- This tray carries one circuit board and its power transformer in a spacecraft's equipment case, and leads their heat to the case's outer wall.
- Datum: the middle of the tray's wall edge; x along the wall, y inward, z up from the tray's underside.
- Wall: four M4 screws come through it at x = ±55 and ±165, z = 22.5. Nothing else holds the tray.
- Board: 210 x 112 x 1.6 mm, centred on x = -55, y = 78, its underside at z = 31. Its four M3 screws are 98 mm either side of its centre in x and 48 mm in y.
- Transformer: 70 x 90 x 42 mm, 0.62 kg, bonded down at x = 117, y = 78.
- Room: 385 x 160 x 60 mm.
- Launch: 7 g in any direction. Vacuum, so no cooling by air.
- 39 a year.

Heat has only one way out, along the metal to the wall. So the tray is milled in one piece from 6061-T6, with no seam in that path. At 39 a year a casting tool wouldn't pay.

It measures 350 x 150 x 45 mm. The wall edge is 13 mm thick, which holds M4 threads 8.5 mm deep and gives a broad contact face. The other walls are 4 mm and the floor 3 mm.

The board rests on four corner blocks left standing at z = 31, with M3 threads in them; between them the pocket goes down to the floor. A 4 mm wall parts it from the transformer's pocket. Pocket corners have a radius of 8.5 mm for a 16 mm cutter.

Loaded, the tray weighs about 2.3 kg. At 7 g that is 158 N, 75 mm from the wall: 12 N m. Over half the edge's height, 22.5 mm, each of the four screws pulls with about 130 N.

The part in CadQuery (millimetres):

```python
"""Subchassis."""

import cadquery as cq

MODULE_SCREWS = (-165, -55, 55, 165)
MODULE, MODULE_FLOOR, MODULE_LEDGE = (350, 150, 45), 3, 31
BOARD_AT = (-55, 78)
BOARD_SCREW = (98, 48)
PITCH = {3: 0.5, 4: 0.7, 5: 0.8, 6: 1, 8: 1.25, 10: 1.5}


def slab(x0, x1, y0, y1, radius, low, high):
    return (
        cq.Workplane("XY", origin=((x0 + x1) / 2, (y0 + y1) / 2, low))
        .rect(x1 - x0, y1 - y0)
        .extrude(high - low)
        .edges("|Z")
        .fillet(radius)
    )


def tapped(body, plane, points, d, depth):
    return (
        body.copyWorkplane(plane)
        .pushPoints(points)
        .hole(d, depth)
        .pushPoints(points)
        .hole(round(d - PITCH[d] + 0.01, 1), depth + 3 * PITCH[d])
    )


BOARD_SPOTS = [
    (BOARD_AT[0] + x, BOARD_AT[1] + y)
    for x in (-BOARD_SCREW[0], BOARD_SCREW[0])
    for y in (-BOARD_SCREW[1], BOARD_SCREW[1])
]

length, width, height = MODULE
part = slab(-length / 2, length / 2, 0, width, 3, 0, height)
part = part.cut(slab(-171, 61, 13, width - 4, 8.5, MODULE_LEDGE, height))
for pocket in ((-146, 36, 13, width - 4), (-171, 61, 38, 118), (65, 171, 13, width - 4)):
    part = part.cut(slab(*pocket, 8.5, MODULE_FLOOR, height))

part = tapped(part, cq.Workplane("XY", origin=(0, 0, MODULE_LEDGE)), BOARD_SPOTS, 3, 8)
part = tapped(
    part,
    cq.Workplane("XZ", origin=(0, 0, height / 2)),
    [(x, 0) for x in MODULE_SCREWS],
    4,
    8.5,
)

result = part
```
